A small 6 V motor drives a 22-tooth crown wheel at right angles to its shaft, and this piece on the shaft has to turn that wheel at 1/2.75 of motor speed. From the crown's axis, the motor's face is 11.7 mm away and the tip of its 2 mm knurled shaft 2.7 mm; the crown's teeth lie between radii of 5.3 and 6.3 mm, at a pitch of 1.57 mm on radius 5.5. Their tips stand 1.7 mm from the shaft's axis and their floors 2.7 mm. A hub of 1.7 mm radius surrounds the crown's axis, and the motor's front boss begins 10.1 mm from it. The motor runs at 9,100 rpm and stalls at 2 mN m, in a closed, greased case. We need 100,000 a year.

A ratio of 2.75 against 22 teeth means eight teeth, at module 0.5 to match the pitch. So few teeth would be badly undercut, so I shift the profile outward by 0.3 module. That would put the tips at a radius of 2.65 mm, only 0.05 short of the crown's floor, so I cut them back to 2.5 and keep 0.2 mm.

Acetal runs well against a plastic crown and is moulded complete with its bore. At stall the tooth force is only 2 / 2 = 1 N. The bore is 1.96 mm for a press on the 2 mm shaft, and leaves about 0.6 mm of wall under the tooth roots.

The shaft is pressed home against a shoulder 5.5 mm in, so the fitter needs no depth gauge, and a 1.2 mm hole lets the air out. At 6 mm long the pinion ends 0.5 mm clear of the crown's hub and covers the full width of its teeth.

CAD program (build123d, mm):

```python
"""Motor pinion. z = 0 is its end towards the motor, 8.2 mm from the crown's axis; z runs along the shaft towards that axis."""

import math
from build123d import *

MODULE, PRESSURE, SHIFT, BACKLASH = 0.5, 20, 0.3, 0.1
PINION_TEETH = 8
MOTOR_PINION_TIP = 2.5
PINION_LONG, PINION_SEAT, PINION_VENT = 6, 5.5, 1.2  # the motor's shaft is pressed home to the end of the seat
MOTOR_SHAFT_D = 2


def turned(points, mode=Mode.ADD):
    """Revolves an outline of (radius, z) points about z."""
    with BuildSketch(Plane.XZ) as outline:
        Polygon(*points, align=None)
    revolve(outline.sketch, Axis.Z, mode=mode)


def teeth(count, tip=None):
    """Involute outline with a tooth on +x. Pinions are shifted out; wheels are shifted in and give the backlash."""
    shift, thinned, dedendum = (SHIFT, 0, 1.15) if count == PINION_TEETH else (-SHIFT, BACKLASH, 1.25)
    pitch, pressure = MODULE * count / 2, math.radians(PRESSURE)
    base, root = pitch * math.cos(pressure), pitch - MODULE * (dedendum - shift)
    tip = tip or pitch + MODULE * (1 + shift)

    def point(r, tooth, hand):
        roll = math.acos(min(1, base / r))
        half = (MODULE * (math.pi / 2 + 2 * shift * math.tan(pressure)) - thinned) / (2 * pitch) + math.tan(pressure) - pressure - math.tan(roll) + roll
        return Vector(r, 0).rotate(Axis.Z, 360 * tooth / count + hand * math.degrees(half))

    radii = (base, base + 0.4 * (tip - base), tip)
    with BuildSketch() as outline:
        with BuildLine():
            for k in range(count):
                ThreePointArc(*[point(r, k, -1) for r in radii])
                Line(point(tip, k, -1), point(tip, k, 1))
                ThreePointArc(*[point(r, k, 1) for r in reversed(radii)])
                Polyline(point(base, k, 1), point(root, k, 1), point(root, k + 1, -1), point(base, k + 1, -1))
        make_face()
    return outline.sketch


def toothed(count, foot, top, tip=None):
    extrude(Pos(0, 0, foot) * teeth(count, tip), top - foot, dir=(0, 0, 1))


bore, vent = (MOTOR_SHAFT_D - 0.04) / 2, PINION_VENT / 2
with BuildPart() as pinion:
    toothed(PINION_TEETH, 0, PINION_LONG, MOTOR_PINION_TIP)
    turned([(0, 0), (bore + 0.15, 0), (bore, 0.3), (bore, PINION_SEAT), (vent, PINION_SEAT), (vent, PINION_LONG), (0, PINION_LONG)], Mode.SUBTRACT)

result = pinion.part
```
